A small gearbox in each foot of a toy robot needs a part that holds the motor and one end of both wheel axles. Take the driven axle as datum. The free axle is 45 mm ahead; both are 2 mm steel. Their wheels are 22 mm across with hubs 13.6 mm long, and run between this part and a 1.5 mm plate opposite, which has a gear cover on its far side, held by two 2.3 x 8 mm tapping screws. The motor, 20 mm across, 15 mm over its flats and 25 mm long, lies parallel to the axles, 22.5 mm ahead and 3 mm up, its front against that plate and its tags at the rear, 7.3 mm to either side of a bearing boss 10 mm across and 2 mm long. The foot locates the gearbox by 2.9 mm pegs, 37 mm ahead, 11.5 mm up, and 13 mm behind, 1.7 mm down. The wheels turn at about 180 rpm and carry 0.9 N each. With two per robot, that's 200,000 a year.

Axles turn directly in this part, so it is moulded in acetal, which runs on steel with a little grease and needs no bushes at 0.9 N and 180 rpm. A 1.5 mm side plate has 2.15 mm axle bores and 3.05 mm holes for the foot's pegs. It stands 14 mm from the opposite plate, which gives each hub 0.2 mm a side.

The motor lies midway between the wheels, 1.7 mm from each tyre, so it can't be enclosed there. A cup beyond the plate holds its rear 11 mm instead, and the flats stop it from turning. The cup's floor leaves 0.25 mm at the end and has a window, 16.8 by 10.4 mm, for the tags and the bearing boss.

Two 4.8 mm posts bridge the gap and set the plates' distance. One stands just behind the driven tyre, the other above the motor. Spigots on their ends pass through the opposite plate and locate it and the cover, whose screws bite in the posts.

The part in build123d (millimetres):

```python
"""Motor cradle. X runs backward and Y up, with the driven axle at X = 24, Y = 11. Z = 0 is midway between the plates, and the opposite plate lies toward +Z."""

import math
from build123d import *

def tan(angle):
    return math.tan(math.radians(angle))


WALL = 1.5
RIB_DRAFT = 0.75
DEEP = 32  # half the length of the block that forms the flats of the motor's room; it reaches well past the motor
PILOT_D = 1.95
PILOT_DRAFT = 0.55
POST_D = 4.8
SPIGOT_D = 4.2
SPIGOT = 0.8
PIN_D = 3
WHEEL_D = 22
IDLER_AT, AXLE_AT, MOTOR_AT = (-21, WHEEL_D / 2), (24, WHEEL_D / 2), (1.5, 14)
AXLE_BORE = 2.1
FRAME_Z = 7
FRAME = ((-25.5, 5.1, 2), (40, 5.1, 2), (40, 21.5, 3), (27, 28.8, 7), (-7, 29.4, 3), (-16, 25.5, 3), (-25.5, 14.5, 3))
FRAME_SCREWS, FRAME_PEGS = ((-5, 26), (36.3, 18.5)), ((-13, 22.5), (37, 9.3))
MOTOR_D = 20
MOTOR_FLATS = 15
MOTOR_LONG = 25


def outline(points, z=0, grow=0, radius=0):
    """A closed wire through corners (x, y) or (x, y, radius), grown all round by grow."""
    turn = math.copysign(1, sum(p[0] * q[1] - q[0] * p[1] for p, q in zip(points, (*points[1:], points[0]))))
    marks = []
    for before, here, after in zip((points[-1], *points), points, (*points[1:], points[0])):
        corner = Vector(here[0], here[1], z)
        u, v = (corner - Vector(before[0], before[1], z)).normalized(), (Vector(after[0], after[1], z) - corner).normalized()
        bend = math.atan2(u.cross(v).Z, u.dot(v))
        out = Vector(u.Y + v.Y, -u.X - v.X).normalized() * turn
        corner += out * (grow / math.cos(bend / 2))
        r, convex = here[2] if len(here) > 2 else radius, math.copysign(1, bend * turn)
        if r:
            r = max(r + grow * convex, 0.15)
            leg = r * abs(math.tan(bend / 2))
            marks.append((corner - u * leg, corner - out * (convex * r * (1 / math.cos(bend / 2) - 1)), corner + v * leg))
        else:
            marks.append((corner,))
    edges = []
    for mark, following in zip(marks, marks[1:] + marks[:1]):
        edges += [Edge.make_three_point_arc(*mark)] if len(mark) > 1 else []
        edges.append(Edge.make_line(mark[-1], following[0]))
    return Wire(edges)


def tiers(points, levels, radius=0):
    """An outline lofted through levels (z, grow)."""
    return Solid.make_loft([outline(points, z, grow, radius) for z, grow in levels], ruled=True)


def prism(points, z0, z1, taper=0, grow=0, radius=0):
    """An outline at z0, drawn out to z1; it grows that way by taper degrees."""
    if taper:
        return tiers(points, ((z0, grow), (z1, grow + abs(z1 - z0) * tan(taper))), radius)
    return Solid.extrude(Face(outline(points, z0, grow, radius)), (0, 0, z1 - z0))


def block(x0, x1, y0, y1, z0, z1, taper=0, grow=0, radius=0):
    return prism(((x0, y0), (x1, y0), (x1, y1), (x0, y1)), z0, z1, taper, grow, radius)


def turned(profile, at=Plane.XY, angle=360):
    """A profile (radius, z) revolved about a plane's z axis."""
    return at * Solid.revolve(Face(Wire.make_polygon([(r, 0, z) for r, z in profile])), angle, Axis.Z)


def post(at, z0, z1, d, taper=0):
    """A round post, d across at z0; it grows toward z1 by taper degrees."""
    return turned(((0, z0), (d / 2, z0), (d / 2 + abs(z1 - z0) * tan(taper), z1), (0, z1)), Plane((*at, 0)))


def spigots(places, side, reach=0):
    """The posts' ends, drawn from Z = 0: they pass through the opposite plate, which is reach thick, and go on into the cover's sockets."""
    tip = -side * (reach + SPIGOT)
    return [turned(((0, side * 0.3), (SPIGOT_D / 2, side * 0.3), (SPIGOT_D / 2, tip + side * 0.2), (SPIGOT_D / 2 - 0.2, tip), (0, tip)), Plane((*at, 0))) for at in places]


def pilot(at, mouth, floor):
    """A cored hole for a tapping screw."""
    return post(at, mouth, floor, PILOT_D, -PILOT_DRAFT)


def frame_plate(z):
    """A side plate of the gearbox, with the axles' bearings and the holes for the foot's pegs."""
    add(prism(FRAME, z, z + WALL))
    add([*(post(at, z, z + WALL, AXLE_BORE + 0.05) for at in (IDLER_AT, AXLE_AT)), *(post(at, z, z + WALL, PIN_D + 0.05) for at in FRAME_PEGS)], mode=Mode.SUBTRACT)


def motor_room(z0, z1, grow, taper):
    flats = block(-DEEP, DEEP, MOTOR_AT[1] - MOTOR_FLATS / 2, MOTOR_AT[1] + MOTOR_FLATS / 2, z0, z1, taper, grow)
    return post(MOTOR_AT, z0, z1, MOTOR_D + 2 * grow, taper) & flats


back = FRAME_Z - MOTOR_LONG - 0.25
with BuildPart() as part:
    frame_plate(-FRAME_Z - WALL)
    add(motor_room(back - WALL, -FRAME_Z - 0.5, 1.15, RIB_DRAFT))
    add(motor_room(back, -FRAME_Z, 0.12, RIB_DRAFT), mode=Mode.SUBTRACT)
    add(block(MOTOR_AT[0] - 8.4, MOTOR_AT[0] + 8.4, MOTOR_AT[1] - 5.2, MOTOR_AT[1] + 5.2, back - 2, back + 1, radius=2.5), mode=Mode.SUBTRACT)
    add([post(at, FRAME_Z, -FRAME_Z - 0.5, POST_D, RIB_DRAFT) for at in FRAME_SCREWS])
    add([spigot.moved(Pos(0, 0, FRAME_Z)) for spigot in spigots(FRAME_SCREWS, -1, WALL)])
    add([pilot(at, FRAME_Z + WALL + 1, -FRAME_Z) for at in FRAME_SCREWS], mode=Mode.SUBTRACT)

result = part.part
```
